- A gear in the table lift of a drill press turns on this pin. The pin itself must neither turn nor wander out.
- Measured from the middle of the gear, along the axis:
  - Gear: 16 mm wide, bore 12 mm.
  - Housing: two cast-iron walls, each from 8.8 to about 25.2 mm, with one 12 mm bore straight through both.
- The pin is put in from one side after the gear has been laid between the walls. Nothing may stand out of the housing.
- Yearly need: 5,000.
- Load: rack and worm each push the gear with up to 1,335 N, at right angles to each other, so the pin takes at most 1,335 × √2 = 1,890 N.
- The gear turns slowly, by hand, with grease and a few chips about.

Both walls and the gear share one 12 mm bore, so the pin has to run free in one place and hold fast in another. Most of it is 11.95 mm thick and slips through the first wall, the gear and into the far wall. Only the last 13.5 mm are thicker, 12.02 mm before knurling, and bite into the iron. That needs no circlip, screw or second bore size. The knurl starts 2.7 mm inside the wall, so it stays clear of the gear.

At 50 mm long, both ends lie just under the housing's faces. Both are chamfered, the leading one to find the bores.

The walls stand 17.6 mm apart, so bending is small: 1,890 × 17.6 / 8 / 167 mm³ = 25 MPa. Free-cutting steel is strong enough for that, and it is turned and knurled in one chucking. Blackening gives some protection from rust and hardly alters the running diameter.

The model, in build123d:

```python
"""Gear pin. The thicker end is knurled, and bites into the housing."""

import math
from build123d import *

PLAY = 0.05  # off the shaft, in a running fit
KNURL_TIGHT = 0.02
GEAR_PIN_D, GEAR_PIN_SEAT, GEAR_BOX_W = 12, 13.5, 50
Z = Vector(0, 0, 1)


def outline(corners, plane=Plane.XY, grow=0):
    """A closed sketch through corners (u, v) or (u, v, radius), grown all round if asked."""
    points, ends = [Vector(c[0], c[1]) for c in corners], []
    for k, corner in enumerate(corners):
        p = points[k]
        a, b = (points[k - 1] - p).normalized(), (points[(k + 1) % len(points)] - p).normalized()
        if len(corner) == 2:
            ends.append((p, None, p))
        else:
            r, half = corner[2], math.acos(a.dot(b)) / 2
            ends.append((p + a * (r / math.tan(half)), p + (a + b).normalized() * (r / math.sin(half) - r), p + b * (r / math.tan(half))))
    with BuildSketch(plane) as sketch:
        with BuildLine():
            for (start, middle, end), following in zip(ends, ends[1:] + ends[:1]):
                if middle is not None:
                    ThreePointArc(start, middle, end)
                if (following[0] - end).length > 1e-5:
                    Line(end, following[0])
        make_face()
        if grow:
            offset(amount=grow, kind=Kind.INTERSECTION)
    return sketch.sketch


def turned(profile, at=(0, 0, 0), way=Z, mode=Mode.ADD):
    """Revolves a profile of (r, z) or (r, z, radius) about an axis."""
    frame = Plane(origin=at, z_dir=way)
    return revolve(outline(profile, Plane(frame.origin, frame.x_dir, -frame.y_dir)), Axis(at, way), mode=mode)


run, seat, half = (GEAR_PIN_D - PLAY) / 2, (GEAR_PIN_D + KNURL_TIGHT) / 2, GEAR_BOX_W / 2
with BuildPart() as pin:
    turned([(0, -half), (run - 0.5, -half), (run, 1 - half), (run, half - GEAR_PIN_SEAT - 0.5), (seat, half - GEAR_PIN_SEAT), (seat, half - 0.5), (seat - 0.5, half), (0, half)])

result = pin.part
```
